Design the insulating body that holds three vacuum interrupters and six copper bars in a 400 V, 330 A contactor. Distances run forward from the panel; heights and widths from the middle.

The base meets it at 72.5 mm, with screws at ±67.3, ±54. Bars 25 x 6 mm enter from top and bottom at 48 mm pitch, rear faces at 125.5; the outer ones narrow to 18.5 mm inside. Lugs put 20 N·m on each. The interrupters stand upright at 42 mm pitch, axes at 172, in 33.65 mm sleeves, and go in from the front. Their bare flanges are 30.4 mm across; 8 kV applies between them.

Behind the bars a crossbar 116 mm wide slides 8 mm. It pushes three fingers, 27.2 x 7 mm, forward at 42 mm pitch, and stops against this part at 120.5 with 253 N behind it. A cover joins at 173 with M5 screws at ±20, ±55.6. Bars run hot. 5,000 needed yearly.

M6 bolts pass through the part on each pole's centre line, at heights of ±32 and ±52; those at +52 and -32 clamp current joints, on 14 mm washers. A stem guide 25.4 mm wide is bolted in below each interrupter. An auxiliary switch block snaps on each side, and the crossbar drives it through the wall. At the top the base's coil pocket, 94 mm wide, reaches forward to 83.3. Terminal covers slide on at top and bottom.

Hot bars, bolt pressure and 8 kV point to a thermoset. BMC is pressed in a heated mould round four M5 inserts for the cover, which a self-tapped hole would not serve as well over repeated openings.

A 5 mm partition divides the body. Bars and interrupters are in front; the crossbar runs behind, and its fingers pass through windows with 0.3 mm of play a side. Where a bolt clamps a current joint, the partition has a 15 mm hole, so the head clamps copper and not plastic.

Each bar is held by a slot in the 3.5 mm end wall and by keys at its tail, about 38 mm apart. The lug's 20 N·m becomes 526 N there, or 25 MPa on the slot's edge.

Barriers 4 mm thick at the root separate the poles, whose flanges are 42 - 30.4 = 11.6 mm apart. The sleeves lie in saddles that end 6 mm short of the axis, so a pole drops in from the front.

The model, in CadQuery:

```python
"""Pole housing."""

import cadquery as cq

DRAFT, PLAY = 0.5, 0.2
FRONT = (0, -1, 0)
REAR = (0, 1, 0)
UP = (0, 0, 1)
DOWN = (0, 0, -1)
LEFT = (-1, 0, 0)
WIDTH = 145
SEAM_Y = -72.5
ROOM_X = 68.9
POCKET_OUT = 47
POCKET_Y = -83.3
LUG_X, LUG_Z, LUG_Y = 67.3, 54, -85
FLANGE_X, FLANGE_Z, FLANGE_Y, SILL_Z = 71.9, 69.9, -89, 73
CASE_X, CASE_Z, CELL_X, CELL_Z = 62.5, 65, 59, 61.5
PARTITION_Y = -120.5
SEAT_Y = -125.5
JOINT_Y = -173
DRIVE_ROOM, CELLS = (CELL_X, (SEAM_Y, PARTITION_Y), CELL_Z, FRONT), (CELL_X, (JOINT_Y, SEAT_Y), CELL_Z, REAR)
PAD_W, PAD_Y, PAD_Z = 33, -157, 66
RAIL_X, RAIL_Y, RAIL_Z, RAIL_GROOVE = (21, 27), (-140, -105), 73.7, ((20, 23.3), (-140, -111), (67.7, 70.7))
BOSS_X = 20
BOSS_Z = 55.6
INSERT = (6, 10)
BAR_W = 25
BAR_T = 6
BAR_PITCH = 48
BAR_TAIL = 22
BAR_NECK = 6
BAR_Y = SEAT_Y - BAR_T
BOLT_FAR = 52
BOLT_NEAR = 32
POLE_PITCH = 42
AXIS_Y = -172
POLES = (-POLE_PITCH, 0, POLE_PITCH)
SLEEVE_D = 33.65
SADDLE_Z = (15, 18.5)
FOOT_T = 9
FOOT_Z = -60.5
KEY_X, KEY_Z = BAR_W / 2 + PLAY, -35.4
LEVER_X = 13.6
STROKE = 8
FINGER_Z = 3.5
AUX_Y, AUX_Z = (-153, -127, -112.3, -95.6, -83.3), (27.2, 33, 39.2, 32.3)  # steps of the auxiliary blocks: five edges, four half-heights
TAB_Z = (32.7, 34.2)
HOOK_Y = (-119.5, -113.5)
AUX_PEG = (-92, 22)
DRIVE_ROOT = (-118, -104)
DRIVE_SLOT = (DRIVE_ROOT[0] - 1.4, DRIVE_ROOT[1] + STROKE + 1.4)


def feature(shape, both):
    """A shape with its mirror images in the axes named by both."""
    for axis in both:
        shape = shape.mirror("YZ" if axis == "x" else "XY", union=True)
    return shape


def facing(at, way):
    """A workplane at a point, with its normal along way (one of the main axes)."""
    return cq.Workplane(cq.Plane(origin=at, xDir=(way[1], way[2], way[0]), normal=way))


def block(x, y, z, way=None, both=""):
    """A box over three spans (n stands for -n to n), drafted so that it narrows along way."""
    spans = [sorted(s) if isinstance(s, tuple) else (-s, s) for s in (x, y, z)]
    size = cq.Vector(*[b - a for a, b in spans])
    middle = tuple((a + b) / 2 for a, b in spans)
    base = facing(middle, way or UP)
    w, h, depth = (abs(size.dot(d)) for d in (base.plane.xDir, base.plane.yDir, base.plane.zDir))
    box = base.workplane(offset=-depth / 2).rect(w, h).extrude(depth, taper=DRAFT if way else 0)
    return feature(box, both)


def peg(at, d, length, way, both="", draft=DRAFT):
    """A boss or hole that starts at a point."""
    return feature(facing(at, way).circle(d / 2).extrude(length, taper=draft), both)


def hole(at, d, length, way, both=""):
    return peg(at, d, length, way, both, draft=0)


def about(middle, half):
    return (middle - half, middle + half)


# rails for terminal covers
rail = (
    block(RAIL_X, RAIL_Y, (CELL_Z + 1, RAIL_Z), UP)
    .faces(">Z")
    .edges("|Y")
    .chamfer(1.2)
    .cut(block(*RAIL_GROOVE, REAR))
)
housing = (
    feature(rail, "xz")
    .union(block(CASE_X, (FLANGE_Y, JOINT_Y), CASE_Z, FRONT))
    .union(block(FLANGE_X, (SEAM_Y, FLANGE_Y), FLANGE_Z, FRONT))
    .union(block(POCKET_OUT - 0.5, (POCKET_Y - PLAY, FLANGE_Y), (CASE_Z, SILL_Z), UP))
    .cut(block(POCKET_OUT, (SEAM_Y, POCKET_Y - PLAY), (CELL_Z - 2, SILL_Z + 1), FRONT))
    .cut(block((CASE_X - 0.1, WIDTH), (FLANGE_Y, -80.5), 37, REAR, "x"))
    # flat seats for the auxiliaries
    .union(block((CELL_X, CASE_X), (FLANGE_Y, AUX_Y[0] + 3), AUX_Z[0] - 1, both="x"))
    # locating lips
    .union(block((ROOM_X - 3, ROOM_X - PLAY), (SEAM_Y, SEAM_Y + 2.5), (28, 48), REAR, "xz"))
)
for x in POLES:
    housing = housing.union(block(about(x, PAD_W / 2), (JOINT_Y, PAD_Y), (CELL_Z + 1, PAD_Z), FRONT, "z"))

housing = (
    housing.cut(block(*DRIVE_ROOM))  # drive room and pole cells
    .cut(block(*CELLS))
    .union(block(about(POLE_PITCH / 2, 2), (SEAT_Y, JOINT_Y), CELL_Z + 1, FRONT, "x"))
    .union(block(about(BOSS_X, 5.8), (SEAT_Y, JOINT_Y), (BOSS_Z - 6.5, CELL_Z + 1), FRONT, "xz"))
    .cut(hole((BOSS_X, JOINT_Y, BOSS_Z), *INSERT, REAR, "xz"))
)
for x in ((KEY_X, BAR_PITCH - KEY_X), (BAR_PITCH + BAR_NECK + PLAY, CELL_X + 1)):  # keys of the bars' tails
    housing = housing.union(block(x, (SEAT_Y, BAR_Y + 0.3), (BAR_TAIL, BAR_TAIL + 6), FRONT, "xz"))
for x in ((KEY_X, POLE_PITCH - KEY_X), (POLE_PITCH + KEY_X, CELL_X + 1)):  # keys of the stem guides
    for z in ((KEY_Z, KEY_Z - 5), (FOOT_Z + 3, -CELL_Z - 1)):
        housing = housing.union(block(x, (SEAT_Y, BAR_Y - FOOT_T), z, FRONT, "x"))

housing = housing.union(block(CELL_X + 1, (SEAT_Y, AXIS_Y + 6), SADDLE_Z, FRONT))  # saddles of the interrupters
for x in POLES:
    housing = housing.cut(
        hole((x, AXIS_Y, SADDLE_Z[0]), SLEEVE_D + 0.1, SADDLE_Z[1] - SADDLE_Z[0], UP)
    ).cut(block(about(x, LEVER_X + 0.3), (PARTITION_Y, SEAT_Y), FINGER_Z + 0.3, FRONT))
    for z, d in ((BOLT_FAR, 15), (BOLT_NEAR, 6.6), (-BOLT_NEAR, 15), (-BOLT_FAR, 6.6)):
        housing = housing.cut(peg((x, PARTITION_Y, z), d, PARTITION_Y - SEAT_Y, FRONT))
for x, both in (
    (BAR_W / 2 + PLAY, "z"),
    ((BAR_PITCH - BAR_W / 2 - PLAY, BAR_PITCH + BAR_NECK + PLAY), "xz"),
):
    housing = housing.cut(block(x, (SEAT_Y + 0.1, BAR_Y - PLAY), (CELL_Z - 1, CASE_Z), DOWN, both))

wall = (CELL_X - 1, CASE_X)  # openings for the auxiliaries' hooks and pegs
housing = (
    housing.cut(peg((LUG_X, FLANGE_Y, LUG_Z), 9.6, LUG_Y - FLANGE_Y, REAR, "xz"))
    .cut(block((LUG_X, WIDTH), (FLANGE_Y, LUG_Y), about(LUG_Z, 4.2), REAR, "xz"))
    .cut(hole((LUG_X, SEAM_Y, LUG_Z), 5.2, SEAM_Y - LUG_Y, FRONT, "xz"))
    .cut(block(wall, (HOOK_Y[0] - PLAY, HOOK_Y[1] + PLAY), (TAB_Z[0] - 1.2, TAB_Z[1] + 0.25), LEFT, "xz"))
    .cut(block(wall, DRIVE_SLOT, 3, LEFT, "x"))
    .cut(hole((CASE_X, *AUX_PEG), 3.2, 5, LEFT, "xz"))
)

result = housing
```
